A sewer camera rolls on a spindle in two 6904 bearings (20 x 37 x 9 mm), and their outer rings must be kept 5 mm apart inside a housing bored to 36.98 mm. The inner rings have a spacer of their own, 25 mm across outside and 5 mm long, which turns with the spindle; the flat face of an outer ring begins at about 32.8 mm diameter. Driving the camera against an obstacle can push about 260 N along the axis; the place is dry, behind the spindle's seals, and 60 are needed a year.

This is a plain ring that may touch only the outer rings. Its bore is 33 mm, so it bears on their flat faces and stays clear of the bearings' seals; the turning inner spacer passes with 4 mm all round. Outside it is 36.9 mm, which slides into the 36.98 mm seat by hand between the two pressed bearings.

The wall is then 1.95 mm and the face, between its broken edges, 148 mm², so 260 N presses it with only 1.8 MPa. Strength doesn't choose the material. Brass turns cleanly, parts without much burr and is safe in a dry room.

Length is the size that matters. If this ring and the inner spacer differ, the bearings are loaded against each other and the spindle turns stiffly. So it is parted from bar a little long and faced to 5 mm, and its mate is faced to the same length. All edges are broken by 0.3 mm, so that no burr holds the faces off the rings or scores the seat.

CAD program (FreeCAD, mm):

```python
"""Roll spacer. Holds the outer rings of the two bearings apart.."""

import FreeCAD as App
import Part
from FreeCAD import Vector

EASY = 0.1  # off the outside, so that it slides into the housing by hand
EDGE = 0.3  # broken edge
B6904 = (20, 37, 9)
ROLL_THROAT = 33
ROLL_SPACER = 5

bore = ROLL_THROAT
outside = B6904[1] - EASY

ring = Part.makeCylinder(outside / 2, ROLL_SPACER).cut(Part.makeCylinder(bore / 2, ROLL_SPACER))
rims = [e for e in ring.Edges if isinstance(e.Curve, Part.Circle)]

result = ring.makeChamfer(EDGE, rims)
Part.show(result)
```
